A 2 g servo tilts an aircraft's camera through a pair of spur gears. Design the gear on the servo's shaft.
- It drives a nylon gear with 24 teeth, module 0.5, pressure angle 20° and 2 mm face width. The shafts are parallel, 12 mm apart, and turn at equal speed through 90°.
- The servo's shaft is 4 mm across, with a flat 1.4 mm from its axis, and stands 1.8 mm out of a shoulder 4.6 mm across. A washer-head screw, 5 mm across, goes into its end.
- Peak torque is 20 N mm.
- A light spring always loads the gears one way, so some play is allowed, but they must never bind.
- No grease: the lens is close by.
- Quantity: 60,000 a year.

Equal speed at 12 mm centres means the same 24 teeth of module 0.5. What remains open is material, width, play and grip on the shaft.

Acetal runs well on nylon without grease, and wears less than two gears of one plastic would. At this volume the teeth are moulded, not cut.

At the pitch radius of 6 mm, 20 N mm makes 3.3 N on a tooth. With 2 mm of width, a full tooth with a rounded root would see about 3.3 / (2 × 0.5 × 0.34) = 10 MPa. Mine is thinned for play, to 0.79 mm at the root. With the load at its tip, 3.1 N at 1.1 mm from the root, it sees about 3.1 × 1.1 × 6 / (2 × 0.79²) = 16 MPa, which acetal bears.

Sharp corners at the roots could double or treble that, to between 32 and 48 MPa. So I round them to a radius of 0.15 mm, with which the peak is only about 1.3 × 16 = 21 MPa, and acetal bears that too. The nylon gear's tips leave room for it.

I thin the teeth for 0.16 mm of play in the pair, so that moulding scatter can't make them bind. The spring takes up that play.

The bore is 4.1 mm with a matching flat, which carries the torque. Being 2 mm wide, the gear stands 0.2 mm proud of the shaft's end, so the screw's washer clamps the gear and not the shaft.

The part in build123d (millimetres):

```python
"""Servo gear."""

import math
from build123d import *

TRUNNION_D = 4  # the servo's shaft
TRUNNION_FLAT = 1.4
MODULE = 0.5
TEETH = 24
GEAR_W = 2
BACKLASH = 0.16
TOOTH_ROOT_R = 0.15  # sharp roots would double or treble the stress


def polar(r, degrees):
    return r * math.cos(math.radians(degrees)), r * math.sin(math.radians(degrees))


def d_shaft(d):
    """The section of the servo's shaft, or of a bore for it, d across; the flat faces +x."""
    with BuildSketch() as section:
        Circle(d / 2)
        with Locations((TRUNNION_FLAT - (TRUNNION_D - d) / 2, 0)):
            Rectangle(d, d, align=(Align.MIN, Align.CENTER), mode=Mode.SUBTRACT)
    return section.sketch


bore = TRUNNION_D + 0.1

pitch = MODULE * TEETH / 2
base, root, top = pitch * math.cos(math.radians(20)), pitch - 1.25 * MODULE, pitch + MODULE
involute = lambda r: math.degrees(math.sqrt((r / base) ** 2 - 1) - math.acos(base / r))
half = math.degrees((math.pi * MODULE - BACKLASH) / 4 / pitch) + involute(pitch)
edges = []
for k in range(TEETH):
    mid, step = k * 360 / TEETH, 360 / TEETH
    up, down = ([polar(r, mid + s * (half - involute(r))) for r in (base, pitch, top)] for s in (-1, 1))
    edges += [Edge.make_line(polar(root, mid - half), up[0]), Edge.make_three_point_arc(*up), Edge.make_line(up[2], down[2]), Edge.make_three_point_arc(*down[::-1]),
              Edge.make_line(down[0], polar(root, mid + half)), Edge.make_line(polar(root, mid + half), polar(root, mid + step - half))]
with BuildPart() as gear:
    extrude(Face(Wire(edges)), GEAR_W, (0, 0, 1))
    fillet([e for e in gear.edges().filter_by(Axis.Z) if math.hypot(e.center().X, e.center().Y) < root + 0.01], TOOTH_ROOT_R)
    extrude(d_shaft(bore), GEAR_W, (0, 0, 1), mode=Mode.SUBTRACT)

result = gear.part
```
